Two nylon M5 bolts hold each half of the drone's wing down. Design what they screw into; one is needed each side, so 6,000 a year.

Along the fuselage, from the front former's front face: the formers stand at 0 to 3 mm and 147 to 150 mm, each with a slot 12.3 mm wide and 3.3 mm high. The bolts come down at 11 mm and 139 mm, on the slots' centre line. The threads are blind nuts with a 6.3 mm barrel and a 15 mm flange, fitted from below. A nylon bush, 11 mm across, stands on the top round each bolt. In the hardest pull-up the front bolt lifts with 75 N and the rear one with 30 N. Nothing limits the width up to 23 mm.

A strip of 3 mm plywood, laser-cut, spans the two formers and passes right through their slots, so the lift bears on the formers and the glue only stops rattle.

It is 12 mm wide in the slots and along the middle. Near each bolt it widens to 22 mm, which supports the whole 15 mm flange and leaves 15.6 mm of wood beside the 6.4 mm hole. These wide ends fit between the formers' inner faces and so fix the plate lengthwise.

The front bolt lies only 9.5 mm from the former's middle, which keeps bending low: about 680 N mm at the hole, or 29 MPa. Where the strip narrows behind it, 640 N mm on 18 mm³ gives 36 MPa. That is the highest stress, and acceptable for plywood along its grain.

The model, in build123d:

```python
"""Seat plate. y runs aft from the aircraft's nose: the front former's front face, the brief's zero, lies at 420. BOLT_YS count from the wing's leading edge, at WING_Y."""

from build123d import *

PLY = 3
WING_Y = 394
BOLT_YS = (37, 165)
FORMER_YS = (420, 567, 871)
SEAT_WIDTH = 12
NUT_BARREL = {2: 3.2, 3: 4.2, 5: 6.4}  # holes for the blind nuts


def panel(xs, ys, radius=0):
    """A rectangle between those limits, as a sketch."""
    with BuildSketch() as sketch:
        with Locations((sum(xs) / 2, sum(ys) / 2)):
            Rectangle(abs(xs[1] - xs[0]), abs(ys[1] - ys[0]))
        if radius:
            fillet(sketch.vertices(), radius)
    return sketch.sketch


def about(centre, size):
    return centre - size / 2, centre + size / 2


with BuildPart() as part:
    with BuildSketch():
        add(panel(about(0, SEAT_WIDTH), (FORMER_YS[0], FORMER_YS[1] + PLY)))
        add([panel(about(0, 22), ys) for ys in ((FORMER_YS[0] + PLY, WING_Y + BOLT_YS[0] + 14), (WING_Y + BOLT_YS[1] - 14, FORMER_YS[1]))])
        with Locations(*[(0, WING_Y + y) for y in BOLT_YS]):
            Circle(NUT_BARREL[5] / 2, mode=Mode.SUBTRACT)
    extrude(amount=PLY)

result = part.part
```
